The shaft of a router spindle carries motor and cutter at 24,000 rpm. Positions are in mm from its nose face.
- Nose: ER11 collet to ISO 15488 (8° a side, mouth 11), 10 of M14 x 0.75 for the nut, a 13 spanner. Shanks up to 7 reach 22 deep.
- 19.2 to 32.7: lock nut, M15 x 1 to 25.7, 15 pilot bore from 27.2.
- 32.7 to 50.7: two bearings, bore 15, inner rings 20.6 outside.
- 74.7 to 144.7: rotor, bore 14.00 with no keyway; its end ring, bore 16.5, reaches 5 further forward.
- 171.7 to 187.7: two bearings, bore 10, clamped by a left-hand M6 bolt, 14 long with a 7 x 3.5 pilot.
- Nose loads: 100 N sideways, 150 N push, 110 N pull; torque 0.32 N m.
- Taper run-out 0.015 at most; balance G2.5; 3,000 a year.

Run-out decides how this shaft is made; strength does not. With 100 N at the nose the rear bearings push back with 100 x 42 / 138 = 30 N, so the Ø13.6 groove at the rotor sees 30 x 105 / 247 = 13 MPa. The 42CrMo4 is hardened so that taper and seats resist wear. It is turned first, then taper, seats and pilots are ground on one axis.

The largest diameter is a Ø19 collar behind the front bearings, which touches only their inner ring. From there the shaft steps down both ways, so parts go on from either end.

The rotor seat is Ø14.03, a press of 0.03 mm. The rotor stops against a Ø16 shoulder, which still passes through the 16.5 mm end ring.

The 13 mm flats end at 18 mm, ahead of the lock nut. Behind the taper a Ø7.5 bore runs to 24 mm for tool shanks. The rear end stops 0.5 mm inside the last bearing, so the bolt clamps the rings and not the shaft.

The model, in CadQuery:

```python
"""Shaft: z runs rearward from the nose face.

Sizes that end in _AT, and TAIL_END, count from a plane 35.7 behind that face.
"""

from math import radians, tan
import cadquery as cq

PILOT_FIT = 0.01  # play of the pilots that centre lock nut and rear bolt on the shaft
FACE_GAP = 0.5  # between faces that must stay apart
EDGE = 0.3  # broken edges
LEAD_IN = 0.5
RELIEF_W, RELIEF_DEEP = 1.5, 0.2  # at thread ends and ground shoulders
FRONT_BORE, FRONT_W = 15, 9
REAR_BORE, REAR_W = 10, 8
FRONT_BEARING_AT = -3
FRONT_SHOULDER_AT = FRONT_BEARING_AT + 2 * FRONT_W
TAIL_END = 17
DISC_PILOT_L = 5
ER_D, ER_TAPER, ER_GAUGE = 11, 8, 6.3
NOSE_THREAD = 14
NOSE_THREAD_L = 10
NUT_AT = -42
STACK_L = 70
CUFF = 2.5
COIL_L = 17
COIL_GAP = 2.5  # from the end turns to either housing
STACK_AT = TAIL_END + COIL_GAP + COIL_L + CUFF
COIL_END_AT = STACK_AT + STACK_L + CUFF + COIL_L
ROTOR_BORE = 14
ROTOR_FIT = 0.03
REAR_LIP_T = 2
SPRING_H = 1.4
WASHER_T = 1.6
REAR_AT = COIL_END_AT + COIL_GAP
SPRING_AT = REAR_AT + REAR_LIP_T
WASHER_AT = SPRING_AT + SPRING_H
REAR_BEARING_AT = WASHER_AT + WASHER_T
BOLT_D = 6
BOLT_PITCH = 1
BOLT_PILOT_D, BOLT_PILOT_L = 7, 3.5
BOLT_AT = REAR_BEARING_AT + 2 * REAR_W
NOSE_AT = NUT_AT + ER_GAUGE
FLATS_AF, FLATS_FROM, FLATS_TO = 13, NOSE_THREAD_L + LEAD_IN, 18
LOCK_FROM = FLATS_TO + LEAD_IN
TAPER_END_D, TOOL_ROOM = 7.5, 24
COLLAR_D, COLLAR_L, STOP_D, WAIST_D, LOCK_NECK_D = 19, 9, 16, 13.5, 13.6
BOLT_TAP_DEEP, BOLT_DRILL_DEEP = 16, 19
PILOT_FROM = FRONT_BEARING_AT - DISC_PILOT_L - NOSE_AT
JOURNAL_FROM = FRONT_BEARING_AT + EDGE - NOSE_AT
COLLAR_FROM = FRONT_SHOULDER_AT - NOSE_AT
ROTOR_FROM = STACK_AT - NOSE_AT
REAR_JOURNAL_FROM = REAR_BEARING_AT - NOSE_AT
SHAFT_L = BOLT_AT - FACE_GAP - NOSE_AT

TAPER_L = (ER_D - TAPER_END_D) / 2 / tan(radians(ER_TAPER))
SHAFT_RELIEFS = [  # root diameter, front side
    (LOCK_NECK_D, PILOT_FROM - RELIEF_W),
    (FRONT_BORE - 2 * RELIEF_DEEP, COLLAR_FROM - RELIEF_W),
    (ROTOR_BORE - 2 * RELIEF_DEEP, ROTOR_FROM),
    (REAR_BORE - 2 * RELIEF_DEEP, REAR_JOURNAL_FROM),
]
OUTLINE = [  # diameter, height
    (0, 0),
    (NOSE_THREAD - 2 * LEAD_IN, 0),
    (NOSE_THREAD, LEAD_IN),  # M14 x 0.75 for the ER11 nut
    (NOSE_THREAD, LOCK_FROM),
    (FRONT_BORE, LOCK_FROM + LEAD_IN),  # M15 x 1
    (FRONT_BORE, PILOT_FROM),
    (FRONT_BORE - PILOT_FIT, PILOT_FROM),  # centres the lock nut and leads the bearings on
    (FRONT_BORE - PILOT_FIT, JOURNAL_FROM),
    (FRONT_BORE, JOURNAL_FROM),  # 7002 seat
    (FRONT_BORE, COLLAR_FROM),
    (COLLAR_D, COLLAR_FROM),
    (COLLAR_D, COLLAR_FROM + COLLAR_L),
    (STOP_D, COLLAR_FROM + COLLAR_L),
    (STOP_D, ROTOR_FROM),
    (ROTOR_BORE + ROTOR_FIT, ROTOR_FROM),
    (ROTOR_BORE + ROTOR_FIT, ROTOR_FROM + STACK_L),
    (WAIST_D, ROTOR_FROM + STACK_L + 2 * LEAD_IN),  # leads the rotor on
    (WAIST_D, REAR_JOURNAL_FROM),
    (REAR_BORE, REAR_JOURNAL_FROM),  # 7000 seat
    (REAR_BORE, SHAFT_L - LEAD_IN),
    (REAR_BORE - 2 * LEAD_IN, SHAFT_L),
    (0, SHAFT_L),
]

shaft = (
    cq.Workplane("XZ")
    .polyline([(d / 2, z) for d, z in OUTLINE])
    .close()
    .revolve(360, (0, 0, 0), (0, 1, 0))
)

for d, z in SHAFT_RELIEFS:
    shaft = shaft.cut(
        cq.Workplane("XY", origin=(0, 0, z))
        .circle(d / 2 + RELIEF_W)
        .circle(d / 2)
        .extrude(RELIEF_W)
    )

taper = (  # ER11 taper
    cq.Workplane("XZ")
    .polyline([(0, 0), (ER_D / 2, 0), (TAPER_END_D / 2, TAPER_L), (TAPER_END_D / 2, TOOL_ROOM), (0, TOOL_ROOM)])
    .close()
    .revolve(360, (0, 0, 0), (0, 1, 0))
)
flats = (
    cq.Workplane("XY", origin=(0, 0, FLATS_FROM))
    .rarray(2 * FLATS_AF, 1, 2, 1)
    .rect(FLATS_AF, FLATS_AF)
    .extrude(FLATS_TO - FLATS_FROM)
)
shaft = shaft.cut(taper).cut(flats)

for d, deep in [
    (BOLT_PILOT_D, BOLT_PILOT_L),
    (BOLT_D, BOLT_TAP_DEEP),
    (BOLT_D - BOLT_PITCH, BOLT_DRILL_DEEP),
]:
    shaft = shaft.cut(cq.Workplane("XY", origin=(0, 0, SHAFT_L)).circle(d / 2).extrude(-deep))

result = shaft
```
